Wires in an alternator's slots must not work out through the slot mouth, because a rotor spins less than 3 mm away from them. The mouth is 2.4 mm wide between tooth tips whose outer faces lie 41 mm from the axis; just behind them the slot's paper lining is 4.15 mm wide and widens by 0.23 mm for each millimetre outward, and it is 111 mm long. The closing piece slides in from the end over the finished coils, sits in alternating flux at 100 °C, and is used 81,000 times a year.

Metal would heat in the alternating flux, so the wedge is glass-fibre strip, pultruded and sawn to length. Its fibres run lengthwise, which keeps it stiff while it is pushed in over the wires.

It is 1 mm thick, since every millimetre here is taken from the copper. The face toward the rotor is 4.14 mm wide and the face toward the wires 4.38 mm. The bevelled sides follow the slot, so the wedge fills it from one leg of the lining to the other and leaves no gap for a wire.

Against a 2.4 mm mouth it rests on about 0.9 mm of tooth tip on each side. Its 111 mm length matches the lining, so the wires are covered up to the ends.

The model, in FreeCAD:

```python
"""Slot wedge; x = 0 is its face toward the rotor, 41 mm from the alternator's axis."""

from math import cos, radians, tan

import FreeCAD as App
import Part
from FreeCAD import Vector

SLOTS, STACK_L, STATOR_BORE = 27, 105, 80
TOOTH_W = 5
TIP_H = 1
LINER_T = 0.2
CUFF = 3
WEDGE_T = 1
SLOT_TOP = STATOR_BORE / 2 + TIP_H
LINER_L = STACK_L + 2 * CUFF


def slot_half_width(x, inset=0):
    """The teeth have parallel sides, so a slot widens outward."""
    half = radians(180 / SLOTS)
    return x * tan(half) - (TOOTH_W / 2 + inset) / cos(half)


def wedge_corners():
    """The wedge fills the slot from one leg of the liner to the other."""
    near, far = (round(slot_half_width(SLOT_TOP + x, LINER_T), 2) for x in (0, WEDGE_T))
    return [(0, -near), (WEDGE_T, -far), (WEDGE_T, far), (0, near)]


points = [Vector(x, y, -LINER_L / 2) for x, y in wedge_corners()]
profile = Part.Face(Part.makePolygon(points + points[:1]))
wedge = profile.extrude(Vector(0, 0, LINER_L))

result = wedge
Part.show(result)
```
